The charging socket of a battery cart hangs behind the end plate, and the charger's plug reaches it by passing under that plate. Design what holds the socket.

Datum: the end plate's inner face and the socket's centreline.
- The end plate's lower edge is 310 above the rail. The socket's top must be at 307.
- The socket is 55 wide, 25 high and 80 long, with its mouth 5 behind the datum face. Two M6 x 35 screws pass up through it, 28.6 apart and 50 behind the face.
- Its 12 mm cable leaves at the rear and needs a clip 135 behind the face, whose M6 screw sits 15 to one side.

Someone will step on the plug: take 500 N downward, 100 in front of the face. One per cart, 60 a year.

A flat shelf welded to the end plate does the whole job. It is 10 mm S235, laser-cut to 70 x 150.

The thickness comes from the screws. An M6 x 35 leaves 10 mm above the 25 mm socket, so the plate can be tapped directly and needs no nuts above it, where a hand hardly reaches. Set with its underside at 307, the plate overlaps the end plate by 7 mm for the weld.

A foot on the plug bends the plate hardest at the socket's screws, with 500 N × 150 mm = 75 N m. Two 6 mm holes leave 58 of the width there: 75,000 / (58 × 10² / 6) = 78 MPa.

The 70 mm width covers the 55 mm socket. The 150 mm length carries the shelf 15 past the clip's screw, so socket and cable are held by the same piece and a tug on the cable stops at the clip. The two free corners are rounded to 10.

The model, in CadQuery:

```python
"""Socket bracket."""

import cadquery as cq

SIDES = (-1, 1)
PLATE = 10
END_Y = 1780  # outer face of an end plate
BEAM_END = END_Y - PLATE
CHARGE_D = 12
SOCKET_Y = -1765
SOCKET_HOLES = 28.6
SOCKET_HOLE_Y = 45
SOCKET_BRACKET = (70, 150)
SOCKET_CLIP_Y = 135


def clip_reach(cable):
    """From the axis of the cable to the screw of its P-clip."""
    return max(12 + cable / 4, 9 + cable / 2)


SOCKET_SCREWS = [*((s * SOCKET_HOLES / 2, SOCKET_Y + BEAM_END + SOCKET_HOLE_Y) for s in SIDES), (clip_reach(CHARGE_D), SOCKET_CLIP_Y)]
size = SOCKET_BRACKET
screws = SOCKET_SCREWS

result = (
    cq.Workplane("XY")
    .box(*size, PLATE, centered=(True, False, False))
    .edges("|Z and >Y")
    .fillet(PLATE)
    .faces(">Z")
    .workplane(origin=(0, 0, 0))
    .pushPoints(screws)
    .hole(6)
)
```
